A Scotch yoke in a dry helium refrigerator slides up and down between two shoes, one at each end, which keep it from cocking. Distances run outward from the cylinder's axis, at crank height.

- Yoke's end: a ground steel tongue 8.9 mm thick, 38 mm high, ending at 28.97 mm. At 23.5 mm it steps up to 12 mm thick.
- Motion: 12.5 mm up and down from the middle, twice a second.
- Side force: 113 N outward, at mid-stroke. The shoe also keeps the yoke from twisting about its rod.
- Support: an 8 mm screw whose tip, 4 mm across and 3.5 mm long, points inward. It is advanced from outside to take up 0.5 mm of wear.
- Room: side wall at 34 mm; end wall 7.5 mm from the tongue's mid-plane.
- No oil or grease. One year between services.
- 600 a year, two in each machine.

With no oil allowed, the shoe itself must be the bearing material. I mill it from PEEK filled with carbon and PTFE, as a block with one open groove.

The groove is 9 mm wide, so each side of the tongue has 0.05 mm of play. Its floor takes the side force. Over the 32 mm length that is 113 / (8.9 × 32) = 0.4 MPa, low enough for slow wear.

The cheeks are 2.5 mm thick, which makes the shoe 14 mm wide and leaves 0.5 mm to the end wall. They hold the yoke against twisting, and they also keep the shoe upright on its round screw tip. They stop 0.5 mm short of the yoke's step, so the shoe can be moved in by that much as the floor wears.

The back is 4.5 mm thick. The screw's tip sits in a 4.1 mm hole and ends 1 mm behind the running face, so steel doesn't meet the screw within that wear.

The model, in FreeCAD:

```python
"""Guide shoe. The origin is the middle of the groove's floor, 29 mm from the cylinder's axis; z points outward and x along the yoke's motion."""

import FreeCAD as App
import Part
from FreeCAD import Vector

WAY_W = 9
SHOE_L, SHOE_W, SHOE_BACK, SHOE_CHEEK = 32, 14, 4.5, 5  # length along the motion, width, thickness of the back, depth of the groove
SIDE_TIP_D = 4

shoe = Part.makeBox(SHOE_L, SHOE_W, SHOE_BACK + SHOE_CHEEK, Vector(-SHOE_L / 2, -SHOE_W / 2, -SHOE_CHEEK))
way = Part.makeBox(SHOE_L, WAY_W, SHOE_CHEEK, Vector(-SHOE_L / 2, -WAY_W / 2, -SHOE_CHEEK))
shoe = shoe.cut(way)
hole = Part.makeCylinder((SIDE_TIP_D + 0.1) / 2, SHOE_BACK + 2, Vector(0, 0, -1))
shoe = shoe.cut(hole)

result = shoe
Part.show(result)
```
